Each cargo side rail needs a removable upright at its rear end.

Datum is the top of a steel boss on the frame, 28 mm in diameter, with an M12 thread 18 mm deep. The rail's flat bracket, 5 mm thick, rests 127 mm above that face, and an M10 × 25 screw comes down through it. The upright goes in before the rail, from above, through a 29 mm hole in a plastic body panel that is already fitted.

Someone leaning on the rail pushes sideways with 600 N, 166 mm above the boss. It stands in the weather and gets knocked. We need 200 a year.

Since it must pass a 29 mm hole and screw into the boss, the upright is a round part turned from one bar. I take 25 mm, which leaves 2 mm all round in the panel, and C45, whose harder thread wears less when the upright is taken out and refitted.

The lower end is an M12 stud 16 mm long, 2 mm short of the hole's floor. A 3 mm wide relief, 9.4 mm in diameter, lets the shoulder seat flat on the boss. That matters: 600 N × 166 mm is 100 N·m, which the stud couldn't carry in bending. With the shoulder tight, it becomes a pull of about 100 / 0.0125 = 8 kN, or 115 MPa in the relief. The body sees 65 MPa.

If the upright were round all over, though, no spanner could tighten that shoulder or free it again. So it has two flats milled at its top end, above the panel, 22 mm across and 10 mm high. 30 N·m on them gives a pull of about 30 / (0.2 × 0.012) = 12.5 kN, which is more than the 8 kN and puts 180 MPa in the relief.

The top has an M10 thread 24 mm deep for the 20 mm of screw that comes through the bracket. Blackening would add no thickness to the threads, but alone it soon rusts in the weather. So the surface gets 8 µm of zinc with a black passivation, for which an M12 stud cut to 6g has room.

The part in CadQuery (millimetres):

```python
"""Rail stand. Its stud is cut to 6g, which leaves room for 0.008 mm of zinc."""

import cadquery as cq

PITCH = {3: 0.5, 4: 0.7, 5: 0.8, 6: 1, 8: 1.25, 10: 1.5, 12: 1.75, 14: 2, 16: 2, 20: 2.5}
TAP_RUN = 5  # drilled beyond a blind thread
TRAY_Z = 1100
BOSS = (28, 18)
RAIL_LUG_Z = 1245
RAIL_STAND_D = 25
STAND_RELIEF, STAND_TAP = 4.7, 24  # radius of the relief between the stud's thread and the shoulder; depth of the thread in the top
STAND_FLATS = (22, 10)  # for a spanner, at the top: size across them, and their height


def turned(corners):
    """Corners (radius, z) revolved about z."""
    return cq.Workplane("XZ").polyline(corners).close().revolve(360, (0, 0, 0), (0, 1, 0))


def tapped_blind(d, depth, z):
    """A tapped hole from the height z down, with the tap drill's run beyond it."""
    core = (d - PITCH[d]) / 2
    return turned([(0, z), (d / 2, z), (d / 2, z - depth), (core, z - depth), (core, z - depth - TAP_RUN), (0, z - depth - TAP_RUN - 0.6 * core)])


RAIL_STAND_L = RAIL_LUG_Z - TRAY_Z - BOSS[1]

flats = (
    cq.Workplane("XY", origin=(0, 0, RAIL_STAND_L))
    .pushPoints([(0, s * (STAND_FLATS[0] + RAIL_STAND_D) / 2) for s in (-1, 1)])
    .rect(RAIL_STAND_D, RAIL_STAND_D)
    .extrude(-STAND_FLATS[1])
)

stand = (
    turned([
        (0, 2 - BOSS[1]),
        (5, 2 - BOSS[1]),
        (6, 3 - BOSS[1]),
        (6, -3),
        (STAND_RELIEF, -3),
        (STAND_RELIEF, 0),
        (RAIL_STAND_D / 2, 0),
        (RAIL_STAND_D / 2, RAIL_STAND_L),
        (0, RAIL_STAND_L),
    ])
    .cut(tapped_blind(10, STAND_TAP, RAIL_STAND_L))
    .cut(flats)
)

result = stand
```
